Between the robot's shoulders and its head sits a shallow dish that catches spills. Datum: the centre of the flat seat on the shoulders, which slopes 11 degrees down to the front.

- The seat is flat out to a radius of 154 mm, with a 230 mm opening.
- Eight M4 threads lie in it on a radius of 136 mm, about a point 6 mm behind the datum. They creep outward by up to 1 mm as the shoulders take up moisture.
- An oval lid, 326 mm wide and 342 mm long, is centred 17 mm behind the datum. Its underside is 22.5 mm above the seat, on standoffs at those threads.
- A foam ring, 186 mm outside and 148 mm inside, is bonded to the dish's floor 36 mm behind the datum. The neck passes through it.

Liquid that gets under the lid must run out. The dish carries no load. 200 a year, in the restaurant's colour.

A shallow, open dish suits formed sheet: ABS, 2.5 mm, drawn over a tool that shapes the inside, then painted. The foot is a circle of 152 mm radius, just inside the edge of the seat. From there the wall flares to meet the lid's oval, by 36 mm at the back and only 2 mm at the front. Even the front leans outward, so the dish comes off its tool.

The wall is 22.3 mm high and stops 0.2 mm short of the lid, which therefore rests on its standoffs.

The floor has a 140 mm opening, leaving a 4 mm lip inside the foam ring. The eight screw holes are slots, 4.5 x 5.5 mm, pointing outward so that the threads can creep. Left open they would leak: the standoffs, 7 mm across flats, overlap the slots' ends by only 0.25 mm, and from the three rear slots liquid would run down into the shoulders' 230 mm opening. Each slot is therefore filled with non-setting, solvent-free sealant as its standoff goes in, enough to squeeze out all round the standoff's foot, which keeps liquid out and still lets the thread creep. A standoff that has been taken out goes back in fresh sealant. A 4 mm weep hole goes through the front wall just above the floor, the lowest place on the slope.

The model, in build123d:

```python
"""Collar."""

import math
from build123d import *

UP = (Align.CENTER, Align.CENTER, Align.MIN)
CLEAR = {3: 3.4, 4: 4.5, 5: 5.5, 6: 6.6, 8: 9}  # ISO 273 clearance holes
COLLAR_FOOT_R, COLLAR_HALF, COLLAR_LONG, COLLAR_H, COLLAR_Y, COLLAR_T, COLLAR_EDGE_R = 152, 163, 171, 22.3, 17, 2.5, 3.5
COLLAR_SCREWS = 8
COLLAR_SCREW_R = 136
COLLAR_SCREW_Y = 6
COLLAR_SLIDE = 1  # the standoffs move outward in slots of collar and lid as the nylon takes up moisture
LID_HOLE_Y = 36
COLLAR_HOLE = 140
WEEP_HOLE = 4


def collar_slots():
    with BuildSketch() as slots:
        with Locations((0, COLLAR_SCREW_Y)), PolarLocations(COLLAR_SCREW_R + COLLAR_SLIDE / 2, COLLAR_SCREWS):
            SlotCenterToCenter(COLLAR_SLIDE, CLEAR[4])
    return slots.sketch


def collar_form(inset=0, top=COLLAR_H):
    """The collar's outside, or the tool that it is formed over."""
    with BuildPart() as form:
        for height in (inset, top):
            share, points = height / COLLAR_H, []
            for angle in range(0, 360, 15):
                way = Vector(0, 1).rotate(Axis.Z, angle)
                flare = Vector((COLLAR_HALF - COLLAR_FOOT_R) * way.X, (COLLAR_LONG - COLLAR_FOOT_R) * way.Y + COLLAR_Y)
                points.append(way * (COLLAR_FOOT_R - inset * math.hypot(1, flare.dot(way) / COLLAR_H)) + flare * share)
            with BuildSketch(Plane.XY.offset(height)):
                with BuildLine():
                    add(Edge.make_spline(points, periodic=True, parameters=list(range(len(points) + 1))))
                make_face()
        loft(ruled=True)
        fillet(form.faces().sort_by(Axis.Z)[0].edges(), COLLAR_EDGE_R - inset)
    return form.part


WEEP = (0, COLLAR_T + WEEP_HOLE - COLLAR_FOOT_R, COLLAR_T + WEEP_HOLE / 2 + 0.5)  # at the collar's lowest place

with BuildPart() as collar:
    add(collar_form())
    add(collar_form(COLLAR_T, COLLAR_H + 1), mode=Mode.SUBTRACT)
    with Locations((0, LID_HOLE_Y)):
        Hole(COLLAR_HOLE / 2)
    extrude(collar_slots(), amount=COLLAR_T, mode=Mode.SUBTRACT)  # filled with non-setting sealant as the standoffs go in
    with Locations(WEEP):
        Cylinder(WEEP_HOLE / 2, 3 * WEEP_HOLE, rotation=(90, 0, 0), align=UP, mode=Mode.SUBTRACT)

result = collar.part
```
